- The part is the wall between two module bays in a shielded cage on a circuit board. It latches a module on either side and ties down the cage's roof and a spring clip.
- Datum: cage mouth for x, board face for z.
- Bays: z = 0.6 to 9.4 on both sides, with 0.3 mm between them. Modules have 0.15 mm of play on each side.
- Latching: behind module shoulders at x = 18.1, 50 N from each module, both at once.
- Roof: 0.25 mm sheet with its top at z = 9.65. It has slots 2.8 x 0.4 at x = 7.3, 18.8, 29.6, 40.2, 49.2 and 55.6, and slots 2.7 x 0.4 at x = 23.6 and 44.6.
- Clip: a 0.2 mm strip on the roof, which slides 1.2 mm toward the mouth into place and must then not lift. In place, it begins at x = 21.7 and has 0.4 mm wide slots from there to x = 23.75 and from 41.3 to 44.75, and 1.3 mm wide windows from x = 26.9 to 31.1 and from 37.5 to 41.7.
- Board: plated 1.05 mm holes, x = 10.7 to 55.7 in steps of 9.
- The cage's floor is 0.25 mm sheet with its top at z = 0.6. It has slots 2.5 x 0.4 at x = 10.7, 19.7, 28.7 and 37.7, and ends at x = 44.5; behind it the bays must be closed from each other down to the board, but for openings of up to 2 mm.
- Yearly need: 50,000.

Two modules latch on one wall, so the height is split: two flaps, each 2.2 mm wide and 10.5 mm long, stand one above the other and lean opposite ways by 4°. At that width the material matters. As pinned struts in 0.3 mm sheet they bear 55 N in nickel silver and π² x 190,000 x 0.00495 / 10.5² = 84 N in stainless 301 spring steel. I take the steel, stamped in a progressive die.

Five tabs end in T-heads on 0.8 mm necks. They pass the roof's slots straight and are then twisted by 25°, which locks the roof without heat. The sixth tab is plain.

Two hooks stand 0.22 mm above the roof and open to the rear, so the 0.2 mm clip slides under them. Their tips rise by another 0.2 mm as a lead-in. Along the lower edge, six pins with slit eyes press into the board, and a skirt closes the gap to the board from x = 45.5 mm, which leaves a 1 mm opening just behind the floor.

CAD program (FreeCAD, mm):

```python
"""Cage divider."""

from math import cos, radians, sin, tan
import FreeCAD as App
import Part
from FreeCAD import Vector

CAGE_L = 60.8
CAGE_T = 0.25
DIVIDER_T = 0.3
BAY_H = 8.8
FLOOR_Z = 0.6
CAGE_H = FLOOR_Z + BAY_H + CAGE_T
STOP_X = 48
LATCH_X, LATCH_L, LATCH_W, LATCH_ANGLE = STOP_X - 29.9, 10, 4.8, 4
SLIT = 0.4
ROOT = 0.5
LATCH_ROOT = LATCH_X - LATCH_L * cos(radians(LATCH_ANGLE))
PIN_XS = [10.7 + 9 * i for i in range(6)]
PIN_W = 1.2
PIN_NECK = 0.8
PIN_L = 2.2
FOOT_W = 2.4
TWIST_XS, PLAIN_TAB_X, TWIST_W, TWIST_NECK, TWIST_H, TWIST = [7.3, 18.8, 29.6, 40.2, 55.6], 49.2, 2.6, 0.8, 0.8, 25
CLIP_T = 0.2
STRAP_XS = [24.3, 45.3]
HOOK_NECK = 1.4
HOOK_L = 1.2
HOOK_BACK = 0.6


def bent(corner, length, angle, thickness, radius, height):
    """A strip that runs from the origin along x, and bends toward y at the corner; the radius is that of its inside."""
    a, h = radians(angle), thickness / 2
    r = radius + h
    start = corner - r * tan(a / 2)

    def arc(side, turn):
        return Vector(start + (r - side) * sin(turn), r - (r - side) * cos(turn), 0)

    def end(side):
        return Vector(corner + length * cos(a) - side * sin(a), length * sin(a) + side * cos(a), 0)

    outline = [
        Part.LineSegment(Vector(0, -h, 0), arc(-h, 0)),
        Part.Arc(arc(-h, 0), arc(-h, a / 2), arc(-h, a)),
        Part.LineSegment(arc(-h, a), end(-h)),
        Part.LineSegment(end(-h), end(h)),
        Part.LineSegment(end(h), arc(h, a)),
        Part.Arc(arc(h, a), arc(h, a / 2), arc(h, 0)),
        Part.LineSegment(arc(h, 0), Vector(0, h, 0)),
        Part.LineSegment(Vector(0, h, 0), Vector(0, -h, 0)),
    ]
    return Part.Face(Part.Wire([g.toShape() for g in outline])).extrude(Vector(0, 0, height))


def slab(x0, x1, y0, y1, z0, z1):
    """A block between two corners."""
    return Part.makeBox(x1 - x0, y1 - y0, z1 - z0, Vector(x0, y0, z0))


def plate(points, t):
    """An upright plate with the given x, z corners, centred on y = 0."""
    corners = [Vector(x, -t / 2, z) for x, z in points]
    return Part.Face(Part.makePolygon(corners + corners[:1])).extrude(Vector(0, t, 0))


def press_pin(t):
    """An eye-of-the-needle pin, at its free width, on a foot that stands on the board."""
    half = [(FOOT_W / 2, FLOOR_Z), (FOOT_W / 2, 0),
            (PIN_NECK / 2, 0), (PIN_W / 2, -0.5), (PIN_W / 2, -1.1), (0.25, -PIN_L)]
    pin = plate([(-x, z) for x, z in half] + half[::-1], t)

    r = SLIT / 2
    low, high = -0.85 - (1.2 / 2 - r), -0.85 + (1.2 / 2 - r)
    outline = [
        Part.LineSegment(Vector(-r, -t, high), Vector(-r, -t, low)),
        Part.Arc(Vector(-r, -t, low), Vector(0, -t, low - r), Vector(r, -t, low)),
        Part.LineSegment(Vector(r, -t, low), Vector(r, -t, high)),
        Part.Arc(Vector(r, -t, high), Vector(0, -t, high + r), Vector(-r, -t, high)),
    ]
    eye = Part.Face(Part.Wire([g.toShape() for g in outline])).extrude(Vector(0, 2 * t, 0))
    return pin.cut(eye)


t, top, catch = DIVIDER_T, CAGE_H - CAGE_T, CAGE_H + CLIP_T + 0.02
root = TWIST_NECK / 2 + t / 2

divider = slab(0, CAGE_L - 3 * CAGE_T, -t / 2, t / 2, FLOOR_Z, top)

# the twisted tabs' necks
for x in TWIST_XS:
    divider = divider.cut(slab(x - TWIST_W / 2, x + TWIST_W / 2, -t, t, CAGE_H - SLIT, CAGE_H))
    divider = divider.fuse(slab(x - TWIST_NECK / 2, x + TWIST_NECK / 2, -t / 2, t / 2, CAGE_H - SLIT, CAGE_H))

divider = divider.fuse(slab(PLAIN_TAB_X - TWIST_W / 2, PLAIN_TAB_X + TWIST_W / 2, -t / 2, t / 2, top, CAGE_H))

# hooks that the clip's spine slides under
hook = plate([(-HOOK_NECK, top), (0, top), (0, catch), (HOOK_L - 0.4, catch), (HOOK_L, catch + 0.2),
              (HOOK_L, catch + 1), (-HOOK_NECK, catch + 1)], t)
for x in STRAP_XS:
    divider = divider.fuse(hook.translated(Vector(x - HOOK_BACK, 0, 0)))

# the pins, and the skirt that closes the wall down to the board behind the floor
divider = divider.fuse(slab(PIN_XS[-2] - FOOT_W / 2, CAGE_L - 3 * CAGE_T, -t / 2, t / 2, 0, FLOOR_Z))
pin = press_pin(t)
for x in PIN_XS:
    divider = divider.fuse(pin.translated(Vector(x, 0, 0)))

# the flaps that spring in behind a module's shoulders, one to each side
latch_z = FLOOR_Z + BAY_H / 2
flap_w = (LATCH_W - SLIT) / 2
divider = divider.cut(
    slab(LATCH_ROOT - ROOT, LATCH_ROOT + LATCH_L + SLIT, -t, t,
         latch_z - LATCH_W / 2 - SLIT, latch_z + LATCH_W / 2 + SLIT)
)
flap = bent(ROOT, LATCH_L, LATCH_ANGLE, t, 4 * t, flap_w)
other_flap = flap.mirror(Vector(0, 0, 0), Vector(0, 1, 0))
divider = divider.fuse(flap.translated(Vector(LATCH_ROOT - ROOT, 0, latch_z + SLIT / 2)))
divider = divider.fuse(other_flap.translated(Vector(LATCH_ROOT - ROOT, 0, latch_z - SLIT / 2 - flap_w)))

# T-heads, whose ends are twisted out over the roof
arm = bent(root, TWIST_W / 2 - root, TWIST, t, t, TWIST_H)
head = arm.mirror(Vector(0, 0, 0), Vector(0, 1, 0)).fuse(arm.mirror(Vector(0, 0, 0), Vector(1, 0, 0)))
for x in TWIST_XS:
    divider = divider.fuse(head.translated(Vector(x, 0, CAGE_H)))

result = divider.removeSplitter()
Part.show(result)
```
